A toy has two slipping clutches, one under its propeller and one on the stem it spins on. In each, a collar fixed on a shaft takes or passes on its turn through a ramped face that a spring presses against it. Both clutches use the same collar, so 400,000 are needed a year.

- Shaft: 2 mm steel, knurled where the collar sits.
- The mating face has a cross of ridges, 0.6 mm high, 0.4 mm wide on top, with 45° flanks.
- The spring presses with 3 N. On the stem the toy's weight adds up to 4 N.
- It passes on 4 mN m without slipping and ratchets when a child holds the driven part, in either direction.
- The other end runs against the plastic gear case: at 83 rpm under the toy's weight, or at 1,200 rpm under the propeller's own small weight.
- Room: 6.8 mm across, and 2.5 mm from the case to the mating face.

Acetal suits a part that slides at both ends: on the case with one face, on the ridges with the other. It is injection moulded.

The collar is 5 mm across and 2.4 mm long, which leaves 0.1 mm in the room given. Four grooves in one end repeat the cross of ridges, 0.6 mm deep with 45° flanks on both sides, so it ratchets either way. At a mean radius of 1.9 mm, 3 N hold 3 × 1.9 = 5.7 mN m even without friction, above the 4 asked for.

The plain end is the thrust face. Under the toy's 4 N its 16 mm² see only 0.25 MPa. The bore is 1.94 mm, a press of 0.06 mm on the knurled shaft. A lead-in at the ramped end, where the shaft enters, keeps the bore from being shaved. It is 0.3 mm deep and starts at the grooves' floor, with a 2.54 mm counterbore above it. Cut from the end face, it would end above the floor of the 0.6 mm grooves and leave about two thirds of the bore's edge sharp. Below it, 1.5 mm of full bore remain to grip the shaft.

CAD program (build123d, mm):

```python
"""Collar."""

from build123d import *

PRESS_D = 1.94
LEAD_IN = 0.3
COLLAR_D = 5
COLLAR_LENGTH = 2.4
DOG = 0.6


def mouth(d, z, way, size=LEAD_IN):
    """The lead-in of a bore along z, at its end that looks up (1) or down (-1)."""
    return Solid.make_cone(d / 2 + size, d / 2 - 0.1, size + 0.1, Plane((0, 0, z), z_dir=(0, 0, -way)))


def dogs(z):
    """Four ramps of the clutch, pointing down from z."""
    with BuildPart() as ramps:
        for plane in (Plane.XZ, Plane.YZ):
            with BuildSketch(plane):
                Polygon((-DOG - 0.2, z), (-0.2, z - DOG), (0.2, z - DOG), (DOG + 0.2, z), align=None)
            extrude(amount=COLLAR_D / 2 + 0.5, both=True)
    return ramps.part


with BuildPart() as collar:
    Cylinder(COLLAR_D / 2, COLLAR_LENGTH, align=(Align.CENTER, Align.CENTER, Align.MIN))
    add(dogs(COLLAR_LENGTH), mode=Mode.SUBTRACT)
    Hole(PRESS_D / 2)
    # the lead-in starts at the grooves' floor, under a counterbore
    floor = COLLAR_LENGTH - DOG
    add([Solid.make_cylinder(PRESS_D / 2 + LEAD_IN, DOG, Plane((0, 0, floor))), mouth(PRESS_D, floor, 1)], mode=Mode.SUBTRACT)

result = collar.part
```
